Please design the motor pinion for the base joint of a welding robot; we build 400 robots a year.

Datum is the shoulder of the motor shaft. From there the shaft is 19 mm thick and 48 mm long, with a 6 mm key and an M6 thread in its end. An end washer, 25 mm across and 5 mm thick, is available.

The pinion drives a hardened spur wheel of module 2 with 78 teeth and a 20° pressure angle. The wheel's face lies from 41 to 57 mm beyond the shoulder, at a centre distance of 100 mm. The mesh should have 0.08 mm of play, half of it from the pinion.

Motor torque peaks at 12 N m, reversing with every move, at up to 3,850 rpm. The gears run in grease. The room round the pinion is 58 mm across and ends 62 mm beyond the shoulder.

A centre distance of 100 mm at module 2 leaves 100 − 78 = 22 teeth. The peak tooth force is 12 / 0.022 = 545 N, which bends the teeth by only about 52 MPa over the wheel's 16 mm. Wear from constant reversing matters more, so the pinion is 16MnCr5: turned, hobbed, broached and case-hardened, with the bore ground last so that it runs true.

The teeth are 18 mm wide and stand 1 mm beyond the wheel on each side, so the full face meshes despite small axial errors. They are cut 0.04 mm thin for the play.

Behind them the neck is 32 mm thick and flares to 36. That is below the 39 mm root circle, so the hob can run out freely.

The pinion is 58 mm long. A recess in its end, 26 mm wide and 9 deep, takes the washer. Its floor lies 1 mm beyond the shaft's end, so the screw clamps the pinion against the shoulder.

The part in build123d (millimetres):

```python
"""J1 pinion."""

import math
from collections import namedtuple
from build123d import *

def polar(r, angle, centre=(0, 0)):
    return centre[0] + r * math.cos(math.radians(angle)), centre[1] + r * math.sin(math.radians(angle))


Motor = namedtuple("Motor", "name torque frame spigot spigot_h pcd screw flange stator brake cap cap_w shaft shaft_l key end_screw plug grams")
MOTOR_110 = Motor("1.2 kW, frame 110", 4.0, 110, 95, 5, 130, 8, 12, 150, 58, 55, 76, 19, 55, 6, 6, (26, 46), (4000, 1500, 1100, 600))
J1_MODULE = 2
J1_TEETH = (22, 78)
J1_BACKLASH = 0.04
PINION_L, PINION_FACE, PINION_HUB = 58, 18, 32  # its teeth stand 1 beyond the wheel's on each side
PINION_RECESS = (26, 9)  # for the end washer


def outline(points):
    """A polygon; a corner with a third number is rounded by it."""
    with BuildSketch(mode=Mode.PRIVATE) as sketch:
        with BuildLine():
            Polyline([p[:2] for p in points], close=True)
        make_face()
        for x, y, *r in points:
            if r and r[0]:
                fillet(sketch.vertices().sort_by_distance((x, y, 0))[0], r[0])
    face = sketch.sketch.face()
    return face if face.normal_at().Z > 0 else -face


def turned(profile, at=Plane.XY):
    """A solid of revolution about the plane's normal; profile: (radius, height), with a third number for a rounded corner."""
    with BuildPart(mode=Mode.PRIVATE) as part:
        revolve(Plane.XZ * outline(profile), Axis.Z)
    return at.location * part.part


def stepped(steps, at=Plane.XY):
    """Cylinders end to end along the plane's normal: (diameter, from, to)."""
    return turned([(0, steps[0][1]), *((d / 2, z) for d, *ends in steps for z in ends), (0, steps[-1][2])], at)


def block(xs, ys, zs):
    return Solid.make_box(xs[1] - xs[0], ys[1] - ys[0], zs[1] - zs[0], Plane((xs[0], ys[0], zs[0])))


def tooth_flank(module, teeth, backlash):
    """One involute flank of 20 degrees, from root to tip: (radius, angle from the tooth's middle in degrees)."""
    r = module * teeth / 2
    base, involute = r * math.cos(math.radians(20)), lambda angle: math.tan(angle) - angle
    half = (math.pi * module - 2 * backlash) / (4 * r) + involute(math.radians(20))
    return [(r + module * h, math.degrees(half - involute(math.acos(min(base / (r + module * h), 1))))) for h in (-1.25, -0.6, 0, 0.5, 1)]


def spur_outline(module, teeth, backlash):
    side = tooth_flank(module, teeth, backlash)
    with BuildSketch(mode=Mode.PRIVATE) as sketch:
        with BuildLine():
            for k in range(teeth):
                middle, step = k * 360 / teeth, 360 / teeth
                Spline([polar(r, middle - a) for r, a in side])
                Line(polar(side[-1][0], middle - side[-1][1]), polar(side[-1][0], middle + side[-1][1]))
                Spline([polar(r, middle + a) for r, a in side[::-1]])
                Line(polar(side[0][0], middle + side[0][1]), polar(side[0][0], middle + step - side[0][1]))
        make_face()
    return sketch.sketch.face()


def keyed_bore(d, key, z0, z1):
    """A bore with its keyway toward +x (DIN 6885)."""
    return stepped([(d + 0.02, z0, z1)]) + block((0, keyway_top(d, key)), (-key / 2 - 0.01, key / 2 + 0.01), (z0, z1))


def keyway_top(d, key):
    return d / 2 + {3: 1.4, 5: 2.3, 6: 2.8}[key]


PINION_NECK = [(PINION_HUB / 2, 0), (PINION_HUB / 2, PINION_L - PINION_FACE - 2), (PINION_HUB / 2 + 2, PINION_L - PINION_FACE)]

with BuildPart() as pinion:
    extrude(Plane.XY.offset(PINION_L - PINION_FACE) * spur_outline(J1_MODULE, J1_TEETH[0], J1_BACKLASH), PINION_FACE, dir=(0, 0, 1))
    add(turned([(0, 0), *PINION_NECK, (0, PINION_L - PINION_FACE)]))
    add(stepped([(PINION_RECESS[0], PINION_L - PINION_RECESS[1], PINION_L)]), mode=Mode.SUBTRACT)
    add(keyed_bore(MOTOR_110.shaft, MOTOR_110.key, 0, PINION_L), mode=Mode.SUBTRACT)

result = pinion.part
```
